Two rollers on a swinging arm run round a column's track of 281 mm diameter, and this plate holds the upper ends of their pins: 23.95 mm collars, 139.9 mm out from the column's axis along the arm and 99.2 mm to either side, each roller pushing outward with 3.5 kN. Each pin carries its roller 1 mm off the collar's centre, and is turned in its hole to set the roller against the track. Above lies a foot plate, 60 × 108 mm and centred 192 mm out, with four M8 screws at 34 × 84 mm and two 8 mm dowels at ±42 mm; below, a 60 mm square tube is welded on, centred 188 mm out. On top it also carries a 40 mm wide upright lug, 65° round from the arm and 141 to 156 mm from the axis, which takes 0.5 kN when the arm is pinned. Indoors; 100 a year.

All the interfaces lie in one plane, so this is a flat laser cut in 12 mm S235. The inner edge is an arc of 147 mm radius, 6.5 mm clear of the track. That leaves 12.5 mm of steel between the arc and each pin's hole.

An ear surrounds each hole. On one side the plate runs on to 78° as a tail, so that the lug has something to stand on without another bracket.

Forces are small for this thickness: even a roller's whole 3.5 kN on 24 × 12 mm is 12 MPa. The thickness serves the M8 threads, which are tapped straight into the plate, and the dowels. The two dowels place the bracket and can take all 5.7 kN of thrust at 57 MPa. Pin and dowel holes are reamed after welding, so that the rollers stand true.

The part in CadQuery (millimetres):

```python
"""Upper yoke."""

from math import cos, radians, sin
import cadquery as cq

TRACK_D = 281
TRACK_R = TRACK_D / 2
ROLLER_D = 62
ROLLER_SPREAD = 35
ECCENTRIC = 1
YOKE_T = 12
YOKE_BACK, YOKE_HALF, YOKE_EAR, YOKE_SPREAD, YOKE_CLEAR = 222, 54, 200, 44, 147
POST_FOOT, POST_FOOT_PITCH = (60, 2 * YOKE_HALF, 15), (34, 84)
POST_FOOT_X = YOKE_BACK - POST_FOOT[0] / 2
DOWEL_D = 8
SCREW_D = 8
YOKE_TAIL = 78
PIN_COLLAR = 24


def polar(r, angle):
    return r * cos(radians(angle)), r * sin(radians(angle))


def round_corner(body, x, y, r):
    """Fillets the upright edge at (x, y)."""
    return body.edges("|Z").edges(cq.selectors.NearestToPointSelector((x, y, YOKE_T / 2))).fillet(r)


ROLLERS = [polar(TRACK_R + ROLLER_D / 2, side * ROLLER_SPREAD) for side in (-1, 1)]
ROLLER_THROWS = [side * (ROLLER_SPREAD - 90) for side in (-1, 1)]  # each eccentric points along the track, so it sets as far in as out
ROLLER_PINS = [(x - ECCENTRIC * cos(radians(angle)), y - ECCENTRIC * sin(radians(angle))) for (x, y), angle in zip(ROLLERS, ROLLER_THROWS)]
YOKE_SCREWS = [(POST_FOOT_X + sx * POST_FOOT_PITCH[0] / 2, sy * POST_FOOT_PITCH[1] / 2) for sx in (-1, 1) for sy in (-1, 1)]
YOKE_DOWELS = [(POST_FOOT_X, side * POST_FOOT_PITCH[1] / 2) for side in (-1, 1)]


def yoke_body():
    """An ear for each roller; the far one runs on to a tail."""
    corners = [
        (*polar(YOKE_EAR, -YOKE_TAIL), 20),
        (*polar(YOKE_EAR, -YOKE_SPREAD), 20),
        (YOKE_BACK, -YOKE_HALF, 10),
        (YOKE_BACK, YOKE_HALF, 10),
        (*polar(YOKE_EAR, YOKE_SPREAD), 20),
    ]
    body = cq.Workplane("XY").polyline([(0, 0)] + [c[:2] for c in corners]).close().extrude(YOKE_T)
    for x, y, r in corners:
        body = round_corner(body, x, y, r)
    body = body.cut(cq.Workplane("XY").circle(YOKE_CLEAR).extrude(YOKE_T))
    for angle in (-YOKE_TAIL, YOKE_SPREAD):
        body = round_corner(body, *polar(YOKE_CLEAR, angle), 6)
    return body


result = (
    yoke_body()
    .faces(">Z").workplane(origin=(0, 0, YOKE_T))
    .pushPoints(ROLLER_PINS).hole(PIN_COLLAR)
    .pushPoints(YOKE_DOWELS).hole(DOWEL_D)
    .pushPoints(YOKE_SCREWS).hole(SCREW_D)
)
```
